Four planets carry the output torque of a low-backlash robot gearhead; 3,200 are needed a year.

- Sun: 21 teeth, normal module 1.25, normal pressure angle 20°, 12° right-hand. Ring: 91 teeth, left-hand. Planet axes at radius 35.78 mm.
- Each turns on a fixed pin with a 15.99 mm raceway, through two needle cages for 16 x 22 mm, each 16 mm wide.
- Hardened thrust washers, 29 mm across, stand 32.2 mm apart at its ends.
- It enters its carrier sideways through a window 50 mm wide, and is then wound blind into the ring.
- Load: 3.84 kN tangential at each mesh, 7.7 kN on the pin, reversing; 591 rpm on the pin.
- Play at each mesh 0.006 mm, in the needles 0.002 mm.
- The maker can hob and harden, but flank grinding must be bought outside.

The ring has 91 teeth and the sun 21, so the planet has (91 − 21)/2 = 35, left-hand. Its tips measure 47.2 mm and pass the 50 mm window.

The needles run straight on the bore, so it must be as hard as the flanks. Case-hardened 16MnCr5 gives both, over a tough core. Between bore and tooth roots 9.8 mm of metal remains.

The blank is turned, hobbed with 0.05 mm of stock on each flank, hardened and ground in the bore. The flanks are then ground outside, since hardening moves them by more than the 0.006 mm allowed. That play comes from thinning the planet's teeth, so sun and ring keep full thickness. Grinding alone can't hold it, nor the 0.002 mm in the needles, so each planet is matched to its ring, sun and needles.

At 32 mm wide the planet fills the room between its washers but for 0.2 mm. Chamfers of 1 mm at both ends help the teeth find the ring when they are wound in unseen.

The part in build123d (millimetres):

```python
"""Output planet."""

import math
from collections import namedtuple
from build123d import *

Corner = namedtuple("Corner", "d z chamfer radius", defaults=(0, 0))  # a corner of a turned outline
Gear = namedtuple("Gear", "module teeth helix thinned")  # helix: + is right-handed; thinned: mm off each tooth
Stage = namedtuple("Stage", "sun planet ring count z width lead_in bore cages window tail nose")  # tail, nose: the pin's lengths in the two cheeks
Z_FRONT = 169  # height above the motor face of the back of the front main bearing's outer ring, its cup; the planets lie between the front and rear bearings
Z_REAR = 127  # back of the rear cup
CAGE_ROOM = 5  # kept free behind each cup, where the bearing's cage stands out
Z_RING = Z_FRONT - CAGE_ROOM  # top of the output ring teeth
HELIX, PRESSURE_ANGLE = 12, 20
OUTPUT_BACKLASH = 0.006
ROOT_RADIUS = 0.35  # at the roots of a ring gear's teeth, as a share of the module; the hob rounds those of suns and planets by itself
NEEDLE_PLAY = 0.002
OUTPUT = Stage(Gear(1.25, 21, HELIX, 0), Gear(1.25, 35, -HELIX, OUTPUT_BACKLASH), Gear(1.25, 91, -HELIX, 0), count=4,
               z=Z_REAR + CAGE_ROOM, width=Z_RING - Z_REAR - CAGE_ROOM, lead_in=1, bore=22, cages=2, window=50, tail=12, nose=12)
RACEWAY_RELIEF = 0.01


def pitch_d(gear):
    return gear.module * gear.teeth / math.cos(math.radians(gear.helix))


def tip_d(gear, inside=False):
    return pitch_d(gear) + (-2 if inside else 2) * gear.module


def twist(gear, rise):
    """Degrees by which the teeth wind over that height."""
    return math.degrees(2 * rise * math.tan(math.radians(gear.helix)) / pitch_d(gear))


def section(outside, bore=None, foot=0):
    """Half the section of a turned piece, with its lower face at z = foot."""
    base = outside[0].z - foot
    corners = outside + (bore or [Corner(0, outside[0].z), Corner(0, outside[-1].z)])[::-1]
    with BuildSketch(Plane.XZ) as sketch:
        with BuildLine():
            Polyline(*[(c.d / 2, c.z - base) for c in corners], close=True)
        make_face()
        for c in corners:
            vertex = sketch.vertices().sort_by_distance((c.d / 2, c.z - base, 0))[0]
            if c.chamfer:
                chamfer(vertex, c.chamfer)
            elif c.radius:
                fillet(vertex, c.radius)
    return sketch.sketch


def flank(gear, inside=False):
    """Radius and half angle along the involute of one tooth; for an internal gear, of one gap."""
    radius = pitch_d(gear) / 2
    pressure = math.atan(math.tan(math.radians(PRESSURE_ANGLE)) / math.cos(math.radians(gear.helix)))
    base = radius * math.cos(pressure)
    half = math.pi / 2 / gear.teeth + (1 if inside else -1) * gear.thinned / 2 / radius + math.tan(pressure) - pressure
    low, high = max(base, radius - 1.25 * gear.module), radius + 1.25 * gear.module
    rolls = [math.sqrt((r / base) ** 2 - 1) for r in (low, high)]
    rolls = [rolls[0] + (rolls[1] - rolls[0]) * k / 5 for k in range(6)]
    return [(base * math.hypot(1, t), math.degrees(half - t + math.atan(t))) for t in rolls]


def teeth(gear, z, height, inside=False, turned=0):
    """A toothed prism from z upward, wound to the helix, with a tooth on +x before it is turned. Its tips stand over the blank."""
    side, step = flank(gear, inside), 360 / gear.teeth
    root = pitch_d(gear) / 2 - 1.25 * gear.module
    at = lambda r, angle: Vector(r, 0, z).rotate(Axis.Z, angle + turned)
    with BuildLine() as tooth:
        rising = Spline(*[at(r, -angle) for r, angle in side])
        falling = Spline(*[at(r, angle) for r, angle in side[::-1]])
        Line(rising @ 1, falling @ 0)
        if inside:
            fillet(tooth.vertices().sort_by_distance((0, 0, z))[-2:], ROOT_RADIUS * gear.module)
        foot = [at(root, side[0][1]), at(root, step - side[0][1])] if side[0][0] > root + 0.01 else []
        Polyline(falling @ 1, *foot, at(side[0][0], step - side[0][1]))
    outline = Face(Wire([edge.rotate(Axis.Z, k * step) for k in range(gear.teeth) for edge in tooth.edges()]))
    return Solid.extrude_linear_with_rotation(outline, (0, 0, z), (0, 0, height), twist(gear, height))


def planet_outline(stage):
    raceway = stage.bore - RACEWAY_RELIEF + NEEDLE_PLAY
    return ([Corner(tip_d(stage.planet), 0, stage.lead_in), Corner(tip_d(stage.planet), stage.width, stage.lead_in)],
            [Corner(raceway, 0, 0.3), Corner(raceway, stage.width, 0.3)])


stage = OUTPUT

with BuildPart() as wheel:
    revolve(section(*planet_outline(stage)), Axis.Z)
    add(teeth(stage.planet, -1, stage.width + 2, turned=twist(stage.planet, -1)), mode=Mode.INTERSECT)

result = wheel.part
```
